This small gear links the two stages of a track drive in a gutter robot. It turns on a fixed 2.5 mm steel pin and is driven by an acetal worm wheel 5 mm wide, which has to be joined to it. With zero at the middle of that wheel, it meshes from 4.2 to 10.7 with a 48-tooth steel gear of module 0.6 and profile shift −0.25, 18 mm away, and must turn four times as fast as that gear. The housing's bosses leave it the space from −2.7 to 11.0 along the pin. The big gear carries 0.3 N m running and 1 N m at the peak, at 48 rpm. It runs in grease. Yearly need: 40,000.

Four to one against 48 teeth means 12. So few teeth of 20° would be undercut, so I shift the profile by +0.25. That relieves most of it and keeps the 18 mm centre distance with the mating gear's −0.25.

At the peak the pinion carries 1 / 4 = 0.25 N m, or 69 N at its 3.6 mm pitch radius. Over 6.5 mm of face that bends the teeth with roughly 60 MPa, which free-cutting brass stands. Brass also runs well on the steel pin, so the 2.55 mm bore needs no bush.

The teeth run the full 12.3 mm, from −1.5 to 10.8. Their end presses 4 mm deep into the worm wheel and keys it, so no separate key or flat is needed. One constant section also suits the process: turn and ream the blank, part it off, and hob straight through. A 0.3 mm chamfer at the wheel's end leads in the pin.

The model, in CadQuery:

```python
"""Pinion. It turns on the countershaft; its lower end, at z = -1.5, is pressed into the worm wheel."""

import math
import cadquery as cq

SHIFT = 0.25
SPUR_MODULE = 0.6
PINION_TEETH = 12
PINION_X = (-1.5, 10.8)
COUNTERSHAFT_D = 2.5


def polar(r, degrees):
    return r * math.cos(math.radians(degrees)), r * math.sin(math.radians(degrees))


def gear_outline(plane, module, teeth, shift, backlash):
    """Involute teeth of 20 degrees, the first on +x; backlash comes off each tooth."""
    pressure, pitch_r = math.radians(20), module * teeth / 2
    base_r = pitch_r * math.cos(pressure)
    root_r, tip_r = pitch_r + module * (shift - 1.25), pitch_r + module * (shift + 1)
    half_tooth = (module * (math.pi / 2 + 2 * shift * math.tan(pressure)) - backlash) / (2 * pitch_r)

    def half_angle(r):
        slope = math.acos(min(base_r / r, 1))
        return math.degrees(half_tooth + math.tan(pressure) - pressure - math.tan(slope) + slope)

    flank, step = [base_r, (base_r + tip_r) / 2, tip_r], 360 / teeth
    outline = plane.moveTo(*polar(root_r, -half_angle(base_r)))
    for k in range(teeth):
        middle = k * step
        rise, fall = ([polar(r, middle + side * half_angle(r)) for r in flank] for side in (-1, 1))
        foot, heel = (polar(root_r, middle + side * half_angle(base_r)) for side in (-1, 1))
        if k > 0:
            outline = outline.lineTo(*foot)
        outline = (
            outline.lineTo(*rise[0])
            .threePointArc(rise[1], rise[2])
            .lineTo(*fall[2])
            .threePointArc(fall[1], fall[0])
            .lineTo(*heel)
        )
    return outline.close()


BORE_LEAD = 0.3
PINION_BORE = COUNTERSHAFT_D + 0.05
SPUR_BACKLASH = 0.09

pinion = gear_outline(
    cq.Workplane("XY", origin=(0, 0, PINION_X[0])), SPUR_MODULE, PINION_TEETH, SHIFT, SPUR_BACKLASH
).extrude(PINION_X[1] - PINION_X[0])

result = (
    pinion.faces("<Z")
    .workplane(origin=(0, 0, PINION_X[0]))
    .cskHole(PINION_BORE, PINION_BORE + 2 * BORE_LEAD, 90)
)
```
